- The part closes the top of a robot vacuum and carries a removable cat bed with a 5 kg cat, 50 N.
- Origin: body axis on the floor; y backward, mm.
- Below: a flat deck at z 68, with 4.2 holes at (−100, −92), (−20, −98), (112, 76) to locate it. Four 15 mm magnets stand proud to z 69 at (±22, −58) and (±107, 62). The dirt bin fills the deck's opening at x ±62, y 7 to 130, its lid level with the deck. On each side of it a finger well, 20 deep, reaches out to x ±83.5 between y 47 and 85.
- Around: a rim of inner radius 151.6, top at z 71, to be flush. Its front half is a bumper that moves back 4; the bumper's flange lies at z 67.6 from radius 144.5 outward.
- Above: the bed's foot has four sockets, 19.7 across at the mouth, narrowing with 3° of draft, and 3.4 deep to a steel disc, at (34, 112), (−82, 78), (−48, −38), (68, −4).
- An 18.6 mm button comes through at (63, −100).
- Lifting the bed must leave this part in place; it then comes off by hand.

The bumper sets the diameter. A radius of 147 leaves a gap of 4.6 mm to the rim, and still 0.6 when the front is pushed in.

The plate is ABS, 2 mm thick, moulded. It would sag under a cat, so ribs 1 mm high carry it on the deck and, over the dirt bin, on the bin's lid: a ring near the edge and three straight ones, 92 mm apart. The ring is open at the front, over the bumper's tab.

Four studs, 3.4 mm high with 3° of draft, stand in the bed's sockets with about 0.5 mm of play and take the shear. Each is hollow from below for a 15 × 3 magnet, which pulls through a 0.8 mm skin. Over the deck's magnets there are recesses 0.6 mm deep for steel discs. With no skin between, that pull is the stronger one, and the bed should let go first.

Three pegs reach 5.5 mm down into the deck's holes. An 18 mm hole under the bed takes a finger to lift the plate.

The part in OpenSCAD (millimetres):

```openscad
// Lid.

$fn = 96;

DRAFT = 1;
DEEP_DRAFT = 0.6;
WALL = 2;
TOP_Z = 71;
DECK_Z = 66;
DECK_TOP = 68;
DECK_FRONT_R = 140.4;
LID_R = 147;
LID_SKIRT_Z = 68.4;
LID_EDGE_R = 1;
LID_PEGS = [[-100, -92], [-20, -98], [112, 76]];
LID_PEG_D = 4;
LID_MAGNETS = [[22, -58], [-22, -58], [107, 62], [-107, 62]];
LID_RIB_X = 92;
LID_GRIP = [74, 58];  // a finger hole under the bed
LID_GRIP_D = 18;
BUTTON_AT = [63, -100];
BUTTON_D = 19;
BED_AT = [-7, 37];
BED_TURN = 16.5;
MAGNET_D = 15;
MAGNET_CIRCLE = 85;
KEEPER_D = 19;
KEEPER_T = 0.6;
// the lid's studs locate the bed, and hold its magnets under a skin
STUD_D = 19.2;
STUD_H = 3.4;
STUD_SKIN = 0.8;

under = TOP_Z - WALL;
eps = 0.01;
ROUND_FN = 360;  // for the large radii

function lean(height, draft = DRAFT) = height * tan(draft);

function polar(r, angle, origin = [0, 0]) = origin + r * [cos(angle), sin(angle)];

MAGNETS = [for (k = [0:3]) polar(MAGNET_CIRCLE, BED_TURN + 45 + 90 * k, BED_AT)];

// Straight holes, open at z0.
module holes(points, d, z0, z1) {
    for (p = points)
        translate([p[0], p[1], z0 - eps])
            cylinder(h = z1 - z0 + eps, d = d);
}

// Drafted round prisms, d across at z0; they narrow on the way to z1 and overlap what lies behind z0.
module cones(points, d, z0, z1, draft = DRAFT) {
    h = abs(z1 - z0);
    for (p = points)
        translate([p[0], p[1], z0])
            mirror([0, 0, z1 < z0 ? 1 : 0])
                translate([0, 0, -eps])
                    cylinder(h = h + eps, r1 = d / 2 + lean(eps, draft), r2 = d / 2 - lean(h, draft));
}

// Drafted running bores, d across at their narrow end.
module bushes(points, d, mouth, end) {
    cones(points, d + 2 * lean(abs(end - mouth), DEEP_DRAFT), mouth, end, DEEP_DRAFT);
}

// A rib under the lid, along y.
module rib(x, length) {
    translate([x - 0.6, -length / 2, DECK_TOP])
        cube([1.2, length, under - DECK_TOP + eps]);
}

// The lid's plate and skirt, with a rounded upper edge.
module plate() {
    slope = atan(0.1 / (TOP_Z - LID_SKIRT_Z));
    edge = [LID_R - 0.1 + LID_EDGE_R * (tan(slope) - 1 / cos(slope)), TOP_Z - LID_EDGE_R];
    steps = 24;
    rotate_extrude($fn = ROUND_FN)
        polygon(concat(
            [[0, under], [LID_R - WALL, under], [LID_R - WALL + 0.1, LID_SKIRT_Z], [LID_R, LID_SKIRT_Z]],
            [for (i = [0:steps]) polar(LID_EDGE_R, slope + (90 - slope) * i / steps, edge)],
            [[0, TOP_Z]]
        ));
}

difference() {
    union() {
        plate();
        // ribs that pass the bed's load to the deck, and locating pegs; the ring is open over the bumper's tab
        rotate([0, 0, 6 - 90])
            rotate_extrude(angle = 348, $fn = ROUND_FN)
                translate([DECK_FRONT_R - 3, DECK_TOP])
                    square([1.2, under - DECK_TOP + eps]);
        rib(0, 208);
        for (s = [1, -1])
            rib(s * LID_RIB_X, 168);
        cones(LID_PEGS, LID_PEG_D, under, DECK_Z - 2.5);
        // studs for the bed; their magnets go in from below, and pull against the skin
        cones(MAGNETS, STUD_D, TOP_Z, TOP_Z + STUD_H, 3);
    }
    holes(LID_PEGS, 1.8, DECK_Z - 2.5, under);
    holes([BUTTON_AT], BUTTON_D + 0.4, DECK_TOP, TOP_Z + eps);
    holes([LID_GRIP], LID_GRIP_D, under, TOP_Z + eps);
    bushes(MAGNETS, MAGNET_D + 0.2, under, TOP_Z + STUD_H - STUD_SKIN);
    holes(LID_MAGNETS, KEEPER_D + 0.3, under, under + KEEPER_T);  // for the steel discs over the deck's magnets
}
```
